Rear cover and connection panel of a cutting table. x runs from the centre line and z from the floor; depth is counted from the panel's outer face.

- Sill top at z = 132, with M6 threads at x = ±550, 51.5 mm outward of the face.
- Crossbeam top at z = 740, with M5 threads at x = ±230 and ±690, 200.5 mm inward of the face.
- Side tubes begin at x = ±830, underside z = 590.
- Side panels' outside: x = ±951.5 at z = 132, ±991.5 from 180 to 453, ±951.5 from 527.
- Torch socket (910, 342) and mains inlet (-450, 340): 44 mm, four M4 on a 47 mm square. Control socket (-600, 340): 28 mm, on 29 mm.
- Work socket (600, 340) and main switch (-450, 680): 22.5 mm with 3.2 mm key.
- Earth screw M5 (-400, 340).
- A drain valve at (300, 420) sticks out, its lever reaching x = 205 and z = 453. The panel comes off over it.
- 40 a year.

One sheet can close the rear, carry the sockets and cover the gap up to the crossbeam. I fold it from 1.5 mm DC01, laser-cut with all its openings and powder-coated.

Below the side tubes the face is full width and follows the side panels' outline. It stops at z = 588, 2 mm under the tubes. Between them it rises, 1656 mm wide, and folds forward as a lid that lies on the crossbeam with four screws.

At the bottom two tabs, 100 mm wide, fold rearward onto the sill. Their screws are then reached from outside and above, with no screw to undo behind the panel.

The valve gets a window of 130 x 66 mm instead of a round hole, because the lever must pass as well. It leaves 7 mm above the lever and 7 mm beyond its tip.

Key notches keep the switch and the work socket from turning. Paint is masked at the earth screw.

The model, in build123d:

```python
"""Rear panel. y runs from its outer face."""

import math
from collections import defaultdict
from build123d import *

UP, DOWN, LEFT, RIGHT, FRONT, BACK = (0, 0, 1), (0, 0, -1), (-1, 0, 0), (1, 0, 0), (0, -1, 0), (0, 1, 0)
CUT = Mode.SUBTRACT
CLEAR = {3: 3.4, 4: 4.5, 5: 5.5, 6: 6.6, 8: 9}
SKIN = 1.5  # thickness of cladding, covers and cabinet
EDGE_BREAK = 0.3  # cut by hand on open edges of pieces that are too large to tumble


def row(count, pitch, middle=0):
    """Evenly spaced places about a middle."""
    return [middle + (k - (count - 1) / 2) * pitch for k in range(count)]


def square(across, along, middle=(0, 0)):
    """The four corners of a hole pattern."""
    return [(a, b) for a in row(2, across, middle[0]) for b in row(2, along, middle[1])]


def polar(radius, angle):
    return radius * math.cos(math.radians(angle)), radius * math.sin(math.radians(angle))


BASE_W, BASE_L, BED_Z = 1900, 3900, 740
SIDE_X = BASE_W / 2
RIM = 150
RIM_W = 120
UNDER_RIM = BED_Z - RIM
OPENING = BASE_W - 2 * RIM_W
SILL_TOP = 132
CLAD_L = 3825
BULGE = 40
BULGE_ZS = (180, 453, 527)
END_SCREWS = row(4, 460)
END_PEGS = row(2, 1100)
PEG_IN = 22
RETURN = 40
LID_Y, LID_SCREW_Y = 3616, 3626
DRAIN_AT = (300, 3300)
DRAIN_DROP = 170
VALVE_WINDOW = (-102, 28, -26, 40)  # about the pipe: the rear panel comes off over the valve and its lever
SOCKETS, MAIN_SWITCH_AT = {"torch": (910, 342), "control": (-600, 340), "mains": (-450, 340), "work": (600, 340)}, (-450, 680)
SOCKET_FLANGES = {"torch": (44, 47), "control": (28, 29), "mains": (44, 47)}
PANEL_HOLE = 22.5
NOTCH_W = 3.2
NOTCH_TO = 13
PANEL_EARTH = (-400, 340)


def facing(point, way, x_dir=None):
    """The place whose z points along way."""
    return Location(Plane(origin=point, x_dir=x_dir, z_dir=way))


def outline(corners, plane=Plane.XY):
    """A sketch through corners (a, b), or (a, b, radius) where they are rounded."""
    with BuildSketch() as sketch:
        Polygon(*[c[:2] for c in corners], align=None)
        for a, b, radius in (c for c in corners if len(c) == 3):
            fillet(sketch.vertices().sort_by_distance((a, b, 0))[0], radius)
    return plane * sketch.sketch


def rounded(corners, radius):
    return [c if len(c) == 3 else (*c, radius) for c in corners]


def oblong(a0, a1, b0, b1, radius=0):
    corners = [(a0, b0), (a1, b0), (a1, b1), (a0, b1)]
    return rounded(corners, radius) if radius else corners


def prism(corners, axis, start, end, mode=Mode.ADD):
    """Extrudes an outline along x (corners are y, z), y (x, z) or z (x, y)."""
    plane, way = {"x": (Plane.YZ.offset(start), RIGHT), "y": (Plane.XZ.offset(-start), BACK), "z": (Plane.XY.offset(start), UP)}[axis]
    extrude(outline(corners, plane), end - start, dir=way, mode=mode)


def block(x0, x1, y0, y1, z0, z1, mode=Mode.ADD):
    with Locations((x0, y0, z0)):
        Box(x1 - x0, y1 - y0, z1 - z0, align=Align.MIN, mode=mode)


def pins(diameter, points, way, length, mode=Mode.ADD):
    with Locations(*[facing(p, way) for p in points]):
        Cylinder(diameter / 2, length, align=(Align.CENTER, Align.CENTER, Align.MIN), mode=mode)


def holes(diameter, points, way, depth):
    pins(diameter, points, way, depth, CUT)


def keyed_hole(place, depth):
    """The hole of a panel device, with the notch that keeps it from turning."""
    with BuildSketch(Plane(place)) as sketch:
        Circle(PANEL_HOLE / 2)
        Rectangle(NOTCH_W, NOTCH_TO, align=(Align.CENTER, Align.MIN))
    extrude(sketch.sketch, -depth, mode=CUT)


def folded(line, thickness, radius=None):
    """The section of a sheet that lies to the left of a line; the inside radius is one thickness unless it is given."""
    radius = radius or thickness
    ways = [math.atan2(b[1] - a[1], b[0] - a[0]) for a, b in zip(line, line[1:])]
    near, far = [], []
    for (a, b), before, after in zip(line, ways[:1] + ways, ways + ways[-1:]):
        turn = math.remainder(after - before, math.tau)
        da, db = polar(thickness / math.cos(turn / 2), math.degrees(before + turn / 2) + 90)
        radii = [(), ()] if abs(turn) < 1e-9 else [(radius + thickness,), (radius,)][::1 if turn > 0 else -1]
        near.append((a, b, *radii[0]))
        far.append((a + da, b + db, *radii[1]))
    return near + far[::-1]


def break_edges(part, thickness, size):
    """Chamfers a sheet's cut edges on both faces, round holes apart; size 0 leaves the blank as it comes off the laser."""
    normals = defaultdict(list)
    for face in part.faces():
        for edge in face.edges():
            normals[edge].append(face.normal_at(edge @ 0.5))
    sharp = [edge for edge, pair in normals.items() if pair[0].get_angle(pair[-1]) > 45]
    if size:
        chamfer([edge for edge in sharp if not edge.is_closed and abs(edge.length - thickness) > 1e-6], size)


def shifted(points, by):
    return [(a + by[0], b + by[1]) for a, b in points]


def upright(points, y):
    """Places (x, z) on a face at that y."""
    return [(x, y, z) for x, z in points]


def flank(x, top):
    """The line of the side cladding, from the sill upward."""
    return [(x, SILL_TOP), (x + BULGE, BULGE_ZS[0]), (x + BULGE, BULGE_ZS[1]), (x, BULGE_ZS[2]), (x, top)]


def end_panel_face(top, hole, reach):
    """The face of an end panel, with two tabs that lie on the sill and have a hole at that reach."""
    right = flank(SIDE_X + SKIN, top)
    prism(right + [(-x, z) for x, z in right[::-1]], "y", -SKIN, 0)
    for x in END_PEGS:
        block(x - 52, x + 52, -SKIN, 0, SILL_TOP, SILL_TOP + 5, CUT)
        prism(folded([(-SKIN, SILL_TOP + 10), (-SKIN, SILL_TOP), (reach + RETURN - PEG_IN, SILL_TOP)], SKIN), "x", x - 50, x + 50)
    holes(hole, [(x, reach, SILL_TOP) for x in END_PEGS], UP, SKIN)


edge_break = EDGE_BREAK

half, top, face = OPENING / 2 - 2, BED_Z + SKIN, CLAD_L + SKIN
with BuildPart() as part:
    end_panel_face(UNDER_RIM - 2, CLEAR[6], BASE_L - PEG_IN - face)
    prism(folded([(0, UNDER_RIM - 2), (0, top), (LID_Y - face, top)], SKIN), "x", -half, half)
    prism(rounded(shifted(oblong(*VALVE_WINDOW), (DRAIN_AT[0], UNDER_RIM - DRAIN_DROP)), 6), "y", -SKIN, 0, CUT)
    break_edges(part, SKIN, edge_break)
    holes(CLEAR[5], [(x, LID_SCREW_Y - face, top) for x in END_SCREWS], DOWN, SKIN)
    for name, (cut_out, pitch) in SOCKET_FLANGES.items():
        holes(cut_out, upright([SOCKETS[name]], 0), FRONT, SKIN)
        holes(CLEAR[4], upright(square(pitch, pitch, SOCKETS[name]), 0), FRONT, SKIN)
    for point in upright([SOCKETS["work"], MAIN_SWITCH_AT], 0):
        keyed_hole(facing(point, BACK, LEFT), SKIN)
    holes(CLEAR[5], upright([PANEL_EARTH], 0), FRONT, SKIN)

result = part.part
```
